Design the hand piece that links the lever pin of a kitchen mixer to its valve. The datum is the valve's pivot: z outward, y up towards the pin.

- The valve post is 8 mm square and ends 27 mm from the pivot. When shut it leans 12.5 degrees towards the pin. It tilts 25 degrees down to open and turns 50 degrees each way.
- Behind the handle are a 48 mm branch ending at z = 6, and the tap's upright 52 mm column, its face at z = −1.
- A domed cover of 24.2 mm radius about the pivot stands out to z = 14.3, with a 28 mm opening.
- The pin stands at z = 33 on a face at y = 25.3: foot 11.8 mm, shank 8.46 x 5 mm, then M8 x 1 to 17 mm depth.
- A small plug for a 5.6 mm hole hides the fixing, at z = 19.5 on the pin's side.
- 100 N at the pin's end, y = 94; 6 N·m in turning.
- Satin grey, wet hands, 30,000 a year.

A shell with a boss, ribs and a cut-back rim would take much milling from bar. At 30,000 a year it is die cast in zinc, with 1.8 mm walls and about 1 degree of draft inside.

The drum is 50 mm across and starts at z = 7, 1 mm off the branch. When it opens, its lower rim swings in towards the column, so below y = −11.5 the rim is cut back at 25 degrees.

The socket is 8.06 mm square and leans 12.5 degrees with the post. It is milled after casting, with drilled corners that clear the post's edges. An M5 set screw, square to the post, runs in a cored rib and is reached through the plug's hole.

A pad inside carries the pin: an 8.5 mm reamed seat centres its shank, and the M8 x 1 thread below holds it. Outside, a low stub meets the pin's foot. The casting is brushed and plated with copper and satin nickel.

The part in CadQuery (millimetres):

```python
"""Handle."""

from math import cos, radians, sin, tan
import cadquery as cq

CART_PIVOT, CART_H, POST = 30, 57, 8
LIFT = 25
DRUM_D, DRUM_RIM, DRUM_FACE, DRUM_EDGE = 50, 7, 42.5, 0.8
DRUM_WALL, DRUM_LIP, DRUM_LIP_L, DRAFT = 1.8, 0.8, 5, 1
SCALLOP_Y = -11.5  # below this the rim is cut back to clear the body when open
PIN_AT = 33
PIN_FOOT = 25.3
PIN_FOOT_D = 11.8
STUB_BLEND = 0.6
PIN_THREAD = 8
PIN_SEAT_D, PIN_SEAT_DEPTH = 8.5, 6.5  # a reamed seat that centres the pin's plain shank
PLUG_AT = 19.5
PLUG_D = 5.6
PLUG_L = 3.6
GRUB_D = 5
SQUARE, POST_END = POST + 0.06, CART_H - CART_PIVOT  # socket for the cartridge's 8 mm square post
CORNER_D, CORNER_PITCH = 2, 7  # its drilled corners
BOSS_W, BOSS_R, BOSS_Y0, BOSS_Y1, BOSS_FRONT = 14, 4, -4, 12, 14  # boss round the socket
CORE_Y, BOSS_CORE = 4.5, (6, 4.4)  # its cored hole at the floor
RIB_W, RIB_Y, RIB_FRONT = 8.5, 18, 17  # rib for the grub screw
RIB_CORE_D, RIB_CORE_Y, RIB_CORE_L = 3.6, 12.2, 17  # cored, so that it freezes sound
PAD_W = 13  # pad under the pin
GRUB_AT = (DRUM_D - DRUM_WALL) / 2 * sin(radians(LIFT / 2)) + PLUG_AT * cos(radians(LIFT / 2))  # along the post


def drafted_block(width, depth, length, radius=0):
    """A block that stands on the origin and widens upward by the draft."""
    grow = length * tan(radians(DRAFT))
    foot = cq.Sketch().rect(width, depth)
    top = cq.Sketch().rect(width + 2 * grow, depth + 2 * grow)
    if radius:
        foot = foot.vertices().fillet(radius)
        top = top.vertices().fillet(radius + grow)
    return cq.Workplane("XY").placeSketch(foot, top.moved(cq.Location((0, 0, length)))).loft()


def make_handle_casting():
    outer, inner, floor = DRUM_D / 2, DRUM_D / 2 - DRUM_WALL, DRUM_FACE - DRUM_WALL
    inside = (
        cq.Workplane("XZ")
        .polyline([(0, DRUM_RIM), (outer - DRUM_LIP, DRUM_RIM), (inner + 0.3, DRUM_RIM + DRUM_LIP_L), (inner - 0.3, floor), (0, floor)])
        .close()
        .revolve(360, (0, 0, 0), (0, 1, 0))
    )
    # boss round the post
    boss = drafted_block(BOSS_W, BOSS_Y1 - BOSS_Y0, DRUM_FACE, BOSS_R)
    inside = inside.cut(boss.translate((0, (BOSS_Y0 + BOSS_Y1) / 2, BOSS_FRONT)))
    for width, top, front in ((RIB_W, RIB_Y, RIB_FRONT), (PAD_W, outer, PIN_AT - PAD_W / 2)):
        block = drafted_block(width, top - CORE_Y, DRUM_FACE)
        inside = inside.cut(block.translate((0, (top + CORE_Y) / 2, front)))
    # where the pad meets the drum wall
    inside = inside.edges(cq.selectors.BoxSelector((-PAD_W, RIB_Y + 1, 0), (PAD_W, outer, floor - 1))).fillet(0.5)
    inside = inside.faces(">Z").edges().fillet(0.8)

    drum = (
        cq.Workplane("XY", origin=(0, 0, DRUM_RIM))
        .circle(outer)
        .extrude(DRUM_FACE - DRUM_RIM)
        .edges(">Z")
        .fillet(DRUM_EDGE)
    )
    stub = cq.Workplane("XZ", origin=(0, 0, PIN_AT)).circle(PIN_FOOT_D / 2).extrude(-(PIN_FOOT + STUB_BLEND))
    beyond_foot = cq.Workplane("XZ", origin=(0, PIN_FOOT, PIN_AT)).rect(DRUM_D, DRUM_D).extrude(-DRUM_D)
    scallop_plane = cq.Plane(
        origin=(0, SCALLOP_Y, DRUM_RIM),
        xDir=(1, 0, 0),
        normal=(0, sin(radians(LIFT)), cos(radians(LIFT))),
    )
    scallop = cq.Workplane(scallop_plane).rect(2 * DRUM_D, 2 * DRUM_D).extrude(-DRUM_D)
    boss_core = (
        drafted_block(*BOSS_CORE, floor - BOSS_FRONT, 1)
        .rotate((0, 0, 0), (1, 0, 0), 180)
        .translate((0, CORE_Y, floor))
    )
    rib_core = cq.Workplane(
        obj=cq.Solid.makeCone(RIB_CORE_D / 2, RIB_CORE_D / 2 - 0.3, RIB_CORE_L, cq.Vector(0, RIB_CORE_Y, BOSS_FRONT))
    )
    return (
        drum.union(stub)
        .edges("%BSPLINE")
        .fillet(STUB_BLEND)
        .cut(beyond_foot)
        .cut(inside)
        .cut(scallop)
        .cut(boss_core)
        .cut(rib_core)
    )


# the post leans toward the pin when the tap is shut
socket = (
    cq.Workplane("XY")
    .rect(SQUARE, SQUARE)
    .extrude(POST_END)
    .rarray(CORNER_PITCH, CORNER_PITCH, 2, 2)
    .circle(CORNER_D / 2)
    .extrude(POST_END)
    .rotate((0, 0, 0), (1, 0, 0), -LIFT / 2)
)
# on the post's face
grub = (
    cq.Workplane("XZ", origin=(0, POST / 2, GRUB_AT))
    .circle(GRUB_D / 2)
    .extrude(-DRUM_D)
    .rotate((0, 0, 0), (1, 0, 0), -LIFT / 2)
)
plug = cq.Workplane("XZ", origin=(0, DRUM_D / 2, PLUG_AT)).circle(PLUG_D / 2).extrude(PLUG_L)
pin = cq.Workplane("XZ", origin=(0, PIN_FOOT, PIN_AT))
pin_seat = pin.circle(PIN_SEAT_D / 2).extrude(PIN_SEAT_DEPTH)
pin_thread = cq.Workplane("XZ", origin=(0, PIN_FOOT, PIN_AT)).circle(PIN_THREAD / 2).extrude(PIN_FOOT - CORE_Y)

result = make_handle_casting().cut(socket).cut(grub).cut(plug).cut(pin_seat).cut(pin_thread)
```
